This is the ground runner of a 30 kg farm drone, one on each side. Lengths are measured from its middle.
- Two legs meet it at 112 mm to either side, through split clamps with an 18 mm bore, 42 mm long.
- In each clamp two 2.9 mm tapping screws enter the runner from opposite sides, on one line tilted 20 degrees from the horizontal. They stop it turning and sliding.
- Foam sleeves with a 17.5 mm bore are pushed on from both ends. They reach from 139 to 289 mm, and nothing hard may stand out of them.
- In a hard landing each leg presses down with 221 N, and the ground may bear at the sleeve's outer end only.
- Mud, wet grass and fertiliser salt. 6,000 a year.

The worst landing bends the runner over a lever of 289 - 112 = 177 mm, so 221 N gives 39 N m. Drawn 6061-T6 tube of 18 mm with a 1.5 mm wall has a section modulus of 296 mm³, which makes 132 MPa against a yield of about 240.

I saw it to 570 mm, so each end stops 4 mm inside its sleeve. The screws need 2.4 mm holes through both walls, in which they cut their own thread. Their line lies only 20 degrees off the neutral axis, so the holes see about a third of the bending stress.

Straight tube needs no bending or welding, only a saw and a drill jig. Black anodising protects it from salt, except in the screw holes: there the stainless screws cut through to bare aluminium, so they go in with a dab of sealant.

The part in build123d (millimetres):

```python
"""Skid, along z from one end at z = 0; the middle, from which the brief measures, is at z = 285. The screw holes run along x."""

import math
from build123d import *

DRAFT = 0.6
LEG_D = 18
LEG_WALL = 1.5
LEG_Y = 112
SKID_HALF = 289
ADD = Mode.ADD
CUT = Mode.SUBTRACT
ASIDE = Mode.PRIVATE
XZ = Plane.XZ
YZ = Plane.YZ
BOTH = (1, -1)


def tan(angle):
    return math.tan(math.radians(angle))


def anticlockwise(points):
    area = sum(a[0] * b[1] - a[1] * b[0] for a, b in zip(points, points[1:] + points[:1]))
    return points if area > 0 else points[::-1]


def sketch(plane, points, radius=0):
    with BuildSketch(plane) as outline:
        Polygon(*anticlockwise(points), align=None)
        if radius:
            fillet(outline.vertices(), radius)
    return outline.sketch


def turned(plane, profile, at=(0, 0), mode=ADD, start=0, arc=360):
    """A (radius, height) profile revolved about the plane's normal."""
    centre = plane.from_local_coords((*at, 0))
    spoke = plane.x_dir.rotate(Axis((0, 0, 0), plane.z_dir), start)
    section = sketch(Plane(centre, spoke, spoke.cross(plane.z_dir)), profile)
    return revolve(section, Axis(centre, plane.z_dir), arc, mode=mode)


def post(plane, spots, diameter, start, end, draft=DRAFT, mode=ADD):
    """Round bosses, narrowing from start to end by the draft."""
    profile = [(0, start), (diameter / 2, start), (diameter / 2 - abs(end - start) * tan(draft), end), (0, end)]
    bosses = [turned(plane, profile, spot, ASIDE) for spot in spots]
    return bosses if mode == ASIDE else add(bosses, mode=mode)


def hole(plane, spots, diameter, mouth, floor, draft=0):
    return post(plane, spots, diameter, mouth, floor, draft, CUT)


SKID_LENGTH = 2 * SKID_HALF - 8
SKID_PINS = [SKID_LENGTH / 2 + end * LEG_Y for end in BOTH]
length = SKID_LENGTH
pins = SKID_PINS
cross_pins = ()

with BuildPart() as tube:
    with BuildSketch():
        Circle(LEG_D / 2)
        Circle(LEG_D / 2 - LEG_WALL, mode=CUT)
    extrude(amount=length)
    for z in pins:
        hole(YZ, [(0, z)], 2.4, -LEG_D, LEG_D)
    for z in cross_pins:
        hole(XZ, [(0, z)], 2.4, -LEG_D, LEG_D)

result = tube.part
```
